The upper frame of a steel cabinet is welded and painted on its own, then lowered onto a finished base. At each short end it needs a bottom member that joins it to the base. The front end has doors, whose lower edge seals on this member; the rear end has fixed panels. Depths count inward from the cabinet's outer face, heights from the base's top.

- The base rail is flat on top and 100 mm deep. It has two M10 threads, 800 mm either side of the middle, at a depth of 58 mm.
- Mild steel corner posts stand 2,500 mm apart. Uprights 30 mm deep stand between them. All are welded to this member.
- The doors' foam seal presses at a depth of 30 mm, from 1 to 16 mm up. Sealing strips 5 mm thick continue that plane from 30 mm up.
- A grab of 150 N on an upright may arrive here in full.
- Dry room, painted frame.
- Two ends a machine, 40 pieces a year.

The member needs one flat to bolt down and one to seal against, which is what an angle section offers. I take 50 x 30 x 5 mm in S235, which welds to the mild steel posts and is painted with them. It is sawn to 2,500 mm, to fit between the corner posts.

The 30 mm leg stands upright with its face at a depth of 30 mm. It backs the whole height of the foam and lies flush with the strips above it, so the sealing plane has no step. The uprights are welded to the same face.

The 50 mm leg lies on the base rail and points inward, so the bolts are inside the cabinet. They sit 23 mm behind the upright leg, which leaves room for a socket on an M10 head.

The two holes are 12 mm, for 1 mm of play all round. They are drilled after welding, in line with the base, because a welded frame this long won't keep a pattern that was drilled before.

CAD program (OpenSCAD, mm):

```openscad
// End sill. x runs along it from its middle, y up from the base's top, z outward from the cabinet's outer face: depths are negative z.

$fn = 96;

WIDTH = 2600;
POST_X = 50;
REVEAL = 30;
END_SPAN = WIDTH - 2 * POST_X;
ANGLE_W = 50;
ANGLE_H = 30;
STRIP_T = 5;
ANGLE_LINE = 58;  // depth of the sill bolts
END_BOLTS = [-800, 800];
eps = 0.1;

// d: hole diameter, xs: hole places along the bolt line
module angle(length, d, xs) {
    section = [
        [0, -REVEAL],
        [0, -REVEAL - ANGLE_W],
        [STRIP_T, -REVEAL - ANGLE_W],
        [STRIP_T, -REVEAL - STRIP_T],
        [ANGLE_H, -REVEAL - STRIP_T],
        [ANGLE_H, -REVEAL]
    ];
    difference() {
        rotate([90, 0, 90])
            linear_extrude(height = length, center = true)
                polygon(section);
        for (x = xs)
            translate([x, -eps, -ANGLE_LINE])
                rotate([-90, 0, 0])
                    cylinder(d = d, h = STRIP_T + 2 * eps);
    }
}

angle(END_SPAN, 12, END_BOLTS);
```
